A cabinet door, 1,530 mm tall, needs a core that joins its two upright stiles and keeps the door square, since it has no cross rails.

- The stiles' facing edges are 355.5 mm apart. Each has a groove 11 mm deep along its whole length, from 15.3 to 23.5 mm in front of the door's rear face. The joints are glued.
- Oak boards 8 mm thick are glued to the middle of both faces. They must stay between 0 and 32 mm from the rear face.
- A 5 mm strip closes each end.
- A child may hang 300 N on the free edge, 476 mm from the hinge pins.
- Indoor humidity runs from 35 to 65%. The doors meet with a 5 mm gap, of which the stiles already use 3 mm.
- The core shows beside the boards and must match stained oak.
- 600 a year, with stock cutters.

Width is the main problem. Solid oak 355 mm wide would swell about 5 mm, and only 2 mm of the gap is left for two doors. Oak-veneered plywood stays put, looks right, and resists racking as one sheet glued along both edges.

I take 15 mm sheet. With its front face at 23.5 mm, the boards end 0.5 mm inside both limits. The panel is 1,520 mm long, which leaves 5 mm at each end for the strips.

Each long edge has a tongue 8 mm thick and 10 mm long, which leaves 0.2 mm in the groove's width and 1 mm at its bottom for glue. The tongue is flush with the front face. The router cuts it from the rear with the front face on the bed, so it stays 8 mm thick even if the sheet varies.

CAD program (CadQuery, mm):

```python
"""Door panel. x runs along the door's height, z forward from the panel's rear face, which lies 8.5 mm in front of the door's rear face."""

import cadquery as cq

WIDTH = 950
SIDE_H = 1530
LIPPING = 5
TONGUE_T = 8
TONGUE_L = 10
DOOR_PANEL_T = 15
HINGE_STILE_W, PULL_STILE_W = 45, 72
MEETING_GAP = 5  # the four stiles swell 3 into it between 8 and 12 % moisture
PANEL_L = SIDE_H - 2 * LIPPING
DOOR_PANEL_W = (WIDTH - MEETING_GAP) / 2 - HINGE_STILE_W - PULL_STILE_W
ON_BASE = (True, True, False)
length = PANEL_L
width = DOOR_PANEL_W
thickness = DOOR_PANEL_T

tongues = (
    cq.Workplane("XY")
    .workplane(offset=thickness - TONGUE_T)
    .box(length, width + 2 * TONGUE_L, TONGUE_T, centered=ON_BASE)
)
piece = (
    cq.Workplane("XY")
    .box(length, width, thickness, centered=ON_BASE)
    .union(tongues)
)

result = piece
```
